Two of these hold a valve disc to its stem, so we need 800 a year. Work from the stem's axis.

The stem is 11.93 mm across and round on its back. It lies in a 12.1 mm slot of the disc, whose back face is 8 mm behind the axis. Two M5 threads in that face, 7.4 deep, sit 11 mm either side of the axis. The part's middle lies 58 mm along the stem from the disc's centre.

When air pushes the disc forward off its stem, each one carries 900 N. It must grip the stem firmly, as the disc is centred first and fixed afterwards.

The disc turns inside a ball of 74 mm radius about its centre, and the part turns with it. It stands in the gas stream when the valve is open, so keep it low. High vacuum, baked at 150 °C.

To grip, the saddle must touch the stem before it touches the disc. Its foot therefore stands 0.3 mm off the disc's back face, and the two M5 screws press a 12 mm round seat onto the stem.

It is milled from 304 flat bar, 34 × 20 mm, with a foot 6 mm thick. An 11.6 mm tongue reaches into the 12.1 mm slot and carries the seat. This uses the slot's depth for strength, so that little stands in the gas stream.

Behind the stem 8.3 mm of metal remain. As a beam between screws 22 mm apart it sees 900 × 22/4 = 4,950 N·mm on 230 mm³, or 21 MPa from the air load. Tightening adds much more, so its torque must be limited: 304 yields at about 205 MPa cold, but at about 150 MPa in the 150 °C bake. Tighten each screw to 1.5 N·m. With slippery threads (torque factor 0.12) it then pulls 1,500/(0.12 × 5) = 2,500 N, and 2,500 × 11 = 27,500 N·mm gives 120 MPa, or 141 MPa with the whole air load on top. With dry threads (0.3) the two screws still press with about 2,000 N, over twice the air load.

The screw holes are 5.5 mm. Its farthest corner lies about 71.5 mm from the disc's centre, inside the 74 mm ball.

The part in build123d (millimetres):

```python
"""Saddle."""

from build123d import *

M5_CLEAR = 5.5
DISC_BACK = -8
SADDLE_L = 34
SADDLE_W = 20
SADDLE_T = 6
SADDLE_PITCH = 22
SADDLE_GAP, TONGUE_W, TONGUE_AT = 0.3, 11.6, 4.5
SADDLE_FOOT = DISC_BACK - SADDLE_GAP
SADDLE_BACK = SADDLE_FOOT - SADDLE_T
SLEEVE_BORE = 12
STEM_D = SLEEVE_BORE - 0.07
UP = (Align.CENTER, Align.CENTER, Align.MIN)


def pair(pitch):
    return [(-pitch / 2, 0), (pitch / 2, 0)]


with BuildPart() as saddle:
    with BuildSketch(Plane.XZ):
        with Locations((0, SADDLE_BACK)):
            Rectangle(SADDLE_L, SADDLE_T, align=UP[1:])
            Rectangle(TONGUE_W, -SADDLE_BACK - TONGUE_AT, align=UP[1:])
        with Locations((0, (SLEEVE_BORE - STEM_D) / 2)):
            Circle(SLEEVE_BORE / 2, mode=Mode.SUBTRACT)
    extrude(amount=SADDLE_W / 2, both=True)
    with Locations(*pair(SADDLE_PITCH)):
        Hole(M5_CLEAR / 2)

result = saddle.part
```
